A trailer mover carries a drawbar on a ball post. This is the foot that ties the post's socket to the aluminium deck. Datum: post axis on the deck's surface; x along the machine, y across, z up, mm.
- Deck channel: 124 wide, 8.6 high under two lips that start at y ±50. The foot slides in from the end.
- Deck threads: M5 at x −40, 0 and 40, y ±56, reached through holes in the lips.
- Socket, steel: a 62 mm pilot reaching down to z 1, under a 76 mm shoulder. The two are joined for good.
- Rainwater drips from a 3 mm hole in the socket's floor at x 25.4 and must get out from under the foot.
- A battery seal begins at x 59.
- Loads at z 27: 4,415 N down with 5,300 N along x.
- Outdoors. 500 a year.

The socket is steel and has to be welded on, so the foot is S355, laser-cut from 8 mm plate. That thickness leaves 0.6 mm under the lips for sliding in. After welding it is powder-coated.

It is 123 mm wide, because the deck's threads lie under the lips, and 104 mm long. The push would tip it with 5,300 × 27 mm = 143 N m. The drawbar's weight holds it down with 4,415 × 52 mm = 230 N m about its edge, so at full load the screws aren't pulled by tipping. They share the push, 5,300 / 6 = 880 N each.

A 62.4 mm hole centres the socket's pilot for welding. The six screw holes are 5.5 mm. A groove 6 mm wide and 2 mm deep is milled in the underside from the centre hole to the +x edge. Rain drips into the 1 mm gap under the pilot and leaves by this groove.

CAD program (CadQuery, mm):

```python
"""Post plate."""

import cadquery as cq

CLEAR = {3: 3.4, 4: 4.5, 5: 5.5, 6: 6.6, 8: 9}
POST_PLATE_L, POST_PLATE_W, POST_PLATE_T = 104, 123, 8
RIB_SCREW_Y, RIB_SCREW_PITCH = 56, 40
SOCKET_PILOT = 62
WEEP_GROOVE = (6, 2)


def pairs(xs, y):
    return [(x, side * y) for side in (-1, 1) for x in xs]


RIB_SCREWS = pairs([k * RIB_SCREW_PITCH for k in (-1, 0, 1)], RIB_SCREW_Y)

plate = (
    cq.Workplane("XY")
    .rect(POST_PLATE_L, POST_PLATE_W)
    .extrude(POST_PLATE_T)
    .edges("|Z")
    .fillet(3)
)

socket = cq.Workplane("XY").circle(SOCKET_PILOT / 2 + 0.2).extrude(POST_PLATE_T)
screws = cq.Workplane("XY").pushPoints(RIB_SCREWS).circle(CLEAR[5] / 2).extrude(POST_PLATE_T)
groove = cq.Workplane("XY").box(POST_PLATE_L, *WEEP_GROOVE, centered=(False, True, False))

result = plate.cut(socket).cut(screws).cut(groove)
```
